Please design the top of an inspection cart. It carries a 40 kg instrument on three M6 rubber feet, and a monitor arm that can bring 18 N m to its foot. Drills mustn't roll off the back or sides; the user's hands come over the front.

Datum: middle of the top surface, x right, y to the rear.
- Two side frames, 910 x 606 over their outsides, 676 apart inside. Overhang them by 5 mm at most. Each has four M6 threads on top, at x ±356 and ±432, y ±262, and two M8 threads in front, at x ±375 and ±425, 38 down. The front walls end 2 mm below the frames' top, which leaves room for a bend. The frames are welded, so expect up to 0.7 mm of error.
- Feet: (58, -253), (-279, -95), (48, 140).
- Arm: four M6 at (-127 ±33, 268 ±18).
- M40 cable gland: (-30, 240).

Stiffeners will be spot welded underneath, and so will a 3 mm doubler, 160 x 108, that spreads the arm's moment into the sheet. Workshop use, 25 a year.

The top has to carry point loads, keep tools on board and forgive welded frames. One sheet of 2 mm DC01 steel does this, laser-cut, folded and coated. At 25 a year it needs no tooling of its own.

The sheet is 915 x 610, so it overhangs the frames by 2 to 2.5 mm. The front folds down 50 mm as an apron, which takes the frames' front bolts and stiffens the edge. Even if the apron alone took one foot's 130 N at mid-span, 22,000 N mm over 833 mm³ is 26 MPa.

The other three edges fold up. The rear rim stands 74 mm above the surface. The side rims slope down to 12 mm at the front, which leaves the hands free and still gives the brake a flange to hold.

Holes over the frames are loose, 7.5 mm for M6 and 10 mm for M8, to take up the welding error. The arm's holes are a normal 6.6 mm.

CAD program (FreeCAD, mm):

```python
"""Deck."""

import FreeCAD as App
import Part
from FreeCAD import Vector
import math

DECK_W, DECK_D, DECK_Z = 915, 610, 890
FRAME_T = 2
APRON, RIM = 50, 74
RIM_FRONT = 12  # the side rims end on a flange that the brake can hold
LOOSE = {6: 7.5, 8: 10}
DECK_SCREWS = [(x, y) for x in (356, 432) for y in (-262, 262)]
APRON_BOLT = (375, 852)
PANEL_BOLTS = [(425, 852), (425, 568)]
DECK_GLAND = (-30, 240)
GLAND_M = 40
AXIS_X = 58
AXIS_Y = -85
FEET = [(0, -168), (-337, -10), (-10, 225)]
MONITOR_POST = (-127, 268)
ARM_BOLTS = [(x, y) for x in (-33, 33) for y in (-18, 18)]
CLEAR = {3: 3.4, 4: 4.5, 5: 5.5, 6: 6.6, 8: 9}
BACK = Vector(0, 1, 0)
UP = Vector(0, 0, 1)
DOWN = Vector(0, 0, -1)
BOTH = (-1, 1)


def level(points, z):
    return [(x, y, z) for x, y in points]


def drills(d, depth, way, points):
    return [Part.makeCylinder(d / 2, depth, Vector(*p), way) for p in points]


def flange(start, end, out, up, height, t):
    """A square bend of inside radius t and its leg; start and end lie on the bend's outside corner."""
    def at(x, y):
        return start + out * x + up * y

    def mid(r):
        return at(-2 * t + r * math.sqrt(0.5), 2 * t - r * math.sqrt(0.5))

    section = Part.Wire([
        Part.Arc(at(-2 * t, 0), mid(2 * t), at(0, 2 * t)).toShape(),
        Part.makeLine(at(0, 2 * t), at(0, height)),
        Part.makeLine(at(0, height), at(-t, height)),
        Part.makeLine(at(-t, height), at(-t, 2 * t)),
        Part.Arc(at(-t, 2 * t), mid(t), at(-2 * t, t)).toShape(),
        Part.makeLine(at(-2 * t, t), at(-2 * t, 0)),
    ])
    return Part.Face(section).extrude(end - start)


ALL_DECK_SCREWS = [(s * x, y) for s in BOTH for x, y in DECK_SCREWS]
DECK_FEET = [(AXIS_X + x, AXIS_Y + y) for x, y in FEET]
DECK_ARM_BOLTS = [(MONITOR_POST[0] + x, MONITOR_POST[1] + y) for x, y in ARM_BOLTS]
RIM_X = DECK_W / 2 - 2 * FRAME_T
RIM_Y = DECK_D / 2 - 2 * FRAME_T

rim = RIM + FRAME_T
deck = Part.makeBox(2 * RIM_X, 2 * RIM_Y, FRAME_T, Vector(-RIM_X, -RIM_Y, -FRAME_T))
flanges = [
    flange(Vector(s * DECK_W / 2, -RIM_Y, -FRAME_T), Vector(s * DECK_W / 2, RIM_Y, -FRAME_T),
           Vector(s, 0, 0), UP, rim, FRAME_T)
    for s in BOTH
]
flanges.append(flange(Vector(-RIM_X, -DECK_D / 2, 0), Vector(RIM_X, -DECK_D / 2, 0),
                      -BACK, DOWN, APRON, FRAME_T))
flanges.append(flange(Vector(-RIM_X, DECK_D / 2, -FRAME_T), Vector(RIM_X, DECK_D / 2, -FRAME_T),
                      BACK, UP, rim, FRAME_T))
deck = deck.multiFuse(flanges).removeSplitter()

corners = [Vector(-DECK_W / 2, y, z) for y, z in
           [(-RIM_Y, RIM_FRONT), (RIM_Y, RIM), (-RIM_Y, RIM), (-RIM_Y, RIM_FRONT)]]
deck = deck.cut(Part.Face(Part.makePolygon(corners)).extrude(Vector(DECK_W, 0, 0)))

holes = drills(LOOSE[6], FRAME_T, DOWN, level(ALL_DECK_SCREWS + DECK_FEET, 0))
holes += drills(CLEAR[6], FRAME_T, DOWN, level(DECK_ARM_BOLTS, 0))
holes += drills(GLAND_M + 0.5, FRAME_T, DOWN, level([DECK_GLAND], 0))
holes += drills(LOOSE[8], FRAME_T, BACK,
                [(s * x, -DECK_D / 2, z - DECK_Z) for s in BOTH for x, z in (APRON_BOLT, PANEL_BOLTS[0])])
deck = deck.cut(holes)

result = deck.removeSplitter()
Part.show(result)
```
